Inside the arm of a surgical light, a clevis slides to and fro while a slanting link pulls on its cross pin. This part takes the sideways share of that pull into the arm's wall.

- Two per lamp, one each side of the clevis: 1,200 a year.
- Cross pin: 9.97 mm in diameter. Its axis lies 21.5 mm below the inside of the arm's roof and 34.5 mm above the inside of its floor. Both faces are painted steel.
- Width free between the clevis and a moving link beside it: 6.5 mm.
- Free length from the pin's axis, at the ends of its stroke: 24.7 mm on the side toward which the slanting link pulls, where two screws stand 2 mm out of the roof, and 40 mm on the other.
- Load: up to 650 N each, toward the roof. Stroke 34.4 mm, a few dozen times a day.
- It must stay in place on the pin by itself and run without grease.

Dry sliding on painted steel at low speed suits acetal. The part is flat, so I cut it by laser from 6 mm sheet, which leaves 0.5 mm in the 6.5 mm gap. Stock acetal sheet runs over its nominal thickness, often by 0.5 mm or more, and would then rub on the moving link, so the sheet must be ordered planed to 6 ± 0.1 mm.

It fills the arm from floor to roof: 55.6 mm high in a space of 56 mm, so it has 0.2 mm of play at each face and can't tip far. The bore is off centre, because the pin runs nearer the roof. The shoe is 24 mm long with 2 mm corners, so about 20 × 6 = 120 mm² bears on the roof, and 650 N makes 5.4 MPa. In the bore it is 650 / (10 × 6) = 11 MPa, with no sliding there.

The bore is reamed to 9.9 mm, 0.07 mm under the pin. The shoe grips it and needs no clip in a gap that has no room for one.

The part in OpenSCAD (millimetres):

```openscad
// Slide shoe. One each side of the clevis: they lead the load link's side force into the tube.

$fn = 96;

ARM_TOP = 20;
ARM_BOTTOM = -40;
ARM_T = 2;
SHOE_L = 24;
SHOE_T = 6;
SHOE_BORE = 9.9;
SLIDE_PLAY = 0.2;
ROD_Z = -3.5;
// the inside of the arm, from the cross pin's axis, which lies at ROD_Z
ROOM_TOP = ARM_TOP - ARM_T - ROD_Z;
ROOM_FLOOR = ARM_BOTTOM + ARM_T - ROD_Z;

module shoe() {
    linear_extrude(SHOE_T)
        difference() {
            translate([0, (ROOM_TOP + ROOM_FLOOR) / 2])
                offset(r = 2)
                    offset(delta = -2)
                        square([SHOE_L, ROOM_TOP - ROOM_FLOOR - 2 * SLIDE_PLAY], center = true);
            circle(d = SHOE_BORE);
        }
}

shoe();
```
